- Job: the lower floor of a small indoor robot car. It joins the front and rear axle frames and carries the battery.
- Datum: centre of its underside; x forward, y across, z up.
- Axle frames: centred at x ±59, they slide on from the ends. Each has a beam below z 0, walls at y ±31 for |x| above 35.5, and M3 bolts at (±59, ±10.3).
- Wheels: inner faces at y ±64.
- Motor nuts: M3, against the inner side of those walls at x ±41.7, centred 3.25 mm below the underside. A spanner must reach them.
- Motors: outside those walls, from y ±36 outward, and partly under the tray; their tops are 0.8 mm below the underside. Front and rear motors end 22 mm apart; only their end bosses and clips, 5 mm or more down, come closer.
- Battery case: 77 mm across the car, 41 mm along it, on the centre, under a 20 mm strap.
- Four motor plugs, 4.8 x 7.3 mm in section, pass upward. Their leads are tied near (±28.5, ±16.5) with 2.5 mm ties, which must not stand above the floor.
- Load: 5 N at the middle. Storage up to 50 °C.
- 300 a year.

The floor has to slide between walls 62 mm apart, so its spine is 61.4 mm wide with chamfered end corners. It is PETG, printed flat with the side walls up.

The floor is 5 mm thick. With 5 N midway between bolts 118 mm apart, the moment is at most 148 N mm. Across the five lead slots 36.4 mm of width remains, so the stress is about 1 MPa.

- The middle widens to a tray 122 mm across and 53 mm long, with 3 mm walls. It ends short of the axle frames' walls.
- Strap slots of 22 x 5 mm at y ±42 leave 79 mm between them for the battery case.
- Ten slots, 33 x 5 mm, pass the plugs. Recesses 1 mm deep sink the ties.
- The motor nuts' corners nearly touch the underside, so pockets 1.6 mm deep make room for the spanner.

CAD program (FreeCAD, mm):

```python
"""Lower deck."""

import FreeCAD as App
import Part
from FreeCAD import Vector

WHEELBASE = 124
FRAME_L = 133
M3_CLEAR, LEAD_IN = 3.4, 0.4
DECK_T = 5
DECK_PLAY = 0.3
SIDE_L, SIDE_Y, SIDE_H, SIDE_T, SIDE_BEND = 53, 61, 22.4, 3, 5
SIDE_SLOT_W, SIDE_SLOT_H, SIDE_SLOT_PITCH = 3.8, 9.8, 13
DECK_BOLT_Y = 10.3
DECK_SLOT_W, DECK_SLOT_L, DECK_SLOT_X, DECK_SLOT_PITCH = 5, 33, 35, 11
NUT_ROOM = (9, 14, 1.6)  # under the deck, for each upper motor nut and its spanner
WING_SLOT_L, WING_SLOT_Y = 22, 42  # for the 20 mm strap of the owner's battery, which passes between the front and rear motors
ARCH_W, ARCH_T = 15, 5
ARCH_X = (FRAME_L - ARCH_W) / 2
MOUNT_Y = 36
BOLT_X = -20.3
TIE_X = 28.5
TIE_Y = 1.5 * DECK_SLOT_PITCH
TIE_W = 2.5
TIE_T = 1


def box(length, width, height, x=0, y=0, z=0):
    """A box centred on x and y, with its bottom at z."""
    return Part.makeBox(length, width, height, Vector(x - length / 2, y - width / 2, z))


def rounded_box(width, z):
    """A box as long and as high as the sides, with its long bottom edges rounded."""
    b = box(SIDE_L, width, SIDE_H, z=z)
    edges = [e for e in b.Edges if e.CenterOfMass.z < z + 0.01 and e.BoundBox.XLength > 1]
    return b.makeFillet(SIDE_BEND, edges)


def slot(length, x, y):
    """A slot along x through the deck."""
    r = DECK_SLOT_W / 2
    a = length / 2 - r
    wire = Part.Wire([
        Part.LineSegment(Vector(-a, -r, 0), Vector(a, -r, 0)).toShape(),
        Part.Arc(Vector(a, -r, 0), Vector(a + r, 0, 0), Vector(a, r, 0)).toShape(),
        Part.LineSegment(Vector(a, r, 0), Vector(-a, r, 0)).toShape(),
        Part.Arc(Vector(-a, r, 0), Vector(-a - r, 0, 0), Vector(-a, -r, 0)).toShape(),
    ])
    return Part.Face(wire).extrude(Vector(0, 0, DECK_T)).translated(Vector(x, y, 0))


half = MOUNT_Y - ARCH_T - DECK_PLAY
tray = rounded_box(2 * SIDE_Y, 0).cut(rounded_box(2 * (SIDE_Y - SIDE_T), DECK_T))
spine = box(FRAME_L, 2 * half, DECK_T)
spine = spine.makeChamfer(LEAD_IN, [e for e in spine.Edges if e.BoundBox.ZLength > 1])
deck = tray.fuse(spine).removeSplitter()

cuts = []
for side in (-1, 1):
    for i in range(4):
        cuts.append(box(SIDE_SLOT_W, 2 * (SIDE_BEND + SIDE_T + 0.5), SIDE_SLOT_H,
                        (i - 1.5) * SIDE_SLOT_PITCH, side * SIDE_Y))
    for i in range(5):
        cuts.append(slot(DECK_SLOT_L, side * DECK_SLOT_X, (i - 2) * DECK_SLOT_PITCH))
    cuts.append(slot(WING_SLOT_L, 0, side * WING_SLOT_Y))
    for end in (-1, 1):
        cuts.append(Part.makeCylinder(M3_CLEAR / 2, DECK_T, Vector(end * ARCH_X, side * DECK_BOLT_Y, 0)))
        # the cable ties lie flush with the battery's floor
        cuts.append(box(TIE_W + 2 * DECK_PLAY, DECK_SLOT_PITCH, TIE_T,
                        end * TIE_X, side * TIE_Y, DECK_T - TIE_T))
        cuts.append(box(*NUT_ROOM, end * (WHEELBASE / 2 + BOLT_X), side * half))

result = deck.cut(cuts).removeSplitter()
Part.show(result)
```
